Wrap-round wall of a petrol tank: rear, roof and front in one. Two flat side plates and a base plate close it.

- Datum: top of the base plate at the tank's rear foot; x ahead, z up.
- The base plate is held by M8 hexagon bolts at x -19 and 323; a spanner must reach them.
- The tank stands centrally. Two oil hoses along its left side start 140.5 mm from its middle, which leaves 281 mm of width.
- A grille moves above the front. As it rises its lower rear corner passes (327, 233), (310, 267) and (290, 299), and its rear edge slopes up and back from there.
- A filler neck, 48 mm outside and 38 mm bore, is welded on the roof at x 66.
- Volume with the sides: 20 litres or more.
- Vibration, petrol, slopes of 40 degrees.
- 120 yearly.

Twenty litres must fit between two rows of bolts and under a moving grille. I make the shell 310 mm long, 272 mm wide and 299 mm high at the rear, which gives 23 litres with its sides.

A square front corner would be struck by the grille halfway up its travel. The front therefore leans back from (310, 171) to (240, 285), which leaves about 50 mm there.

The material is 2 mm S235, laser-cut and bent three times. A moulded tank would need a mould that 120 a year hardly repays, and sheet welds directly to the neck and base. One strip for rear, roof and front keeps the welds to its edges, where the flat sides and base meet it.

The roof falls slightly to the front. Its 40 mm hole is 2 mm wider than the neck's bore, so the neck's wall rests on a 4 mm ring of roof for its weld.

The part in CadQuery (millimetres):

```python
"""Tank shell."""

import cadquery as cq

DECK_Z = 326
TANK = [(665, DECK_Z + 3), (665, 628), (905, 614), (975, 500), (975, DECK_Z + 3)]  # 23 litres
TANK_Y = 138
TANK_T = 2
FILLER_X = 731
FILLER_BORE = 38


def height_on(a, b, x):
    return a[1] + (x - a[0]) * (b[1] - a[1]) / (b[0] - a[0])


def shifted(points, by):
    """A polyline moved to its left, with mitred corners."""
    spots, out = [cq.Vector(*p) for p in points], []
    ways = [(b - a).normalized() for a, b in zip(spots, spots[1:])]
    normals = [cq.Vector(-w.y, w.x) for w in ways]
    for here, before, after in zip(spots, normals[:1] + normals, normals + normals[-1:]):
        mitre = (before + after) * (by / (1 + before.dot(after)))
        out.append((here.x + mitre.x, here.y + mitre.y))
    return out


def tank_block(points, r):
    """A solid block under the tank's outline, with its upper corners rounded."""
    return (
        cq.Workplane("XZ", origin=(-TANK[0][0], 0, -TANK[0][1]))
        .polyline(points)
        .close()
        .extrude(TANK_Y - TANK_T, both=True)
        .edges("|Y and (not <Z)")
        .fillet(r)
    )


TANK_TOP = cq.Plane(
    origin=(FILLER_X - TANK[0][0], 0, height_on(*TANK[1:3], FILLER_X) - TANK[0][1]),
    xDir=(TANK[2][0] - TANK[1][0], 0, TANK[2][1] - TANK[1][1]),
    normal=(TANK[1][1] - TANK[2][1], 0, TANK[2][0] - TANK[1][0]),
)


def make_tank_shell():
    shell = tank_block(TANK, 2 * TANK_T).cut(tank_block(shifted(TANK, -TANK_T), TANK_T))
    filler = cq.Workplane(TANK_TOP).circle(FILLER_BORE / 2 + 1).extrude(2 * TANK_T, both=True)
    return shell.cut(filler)


result = make_tank_shell()
```
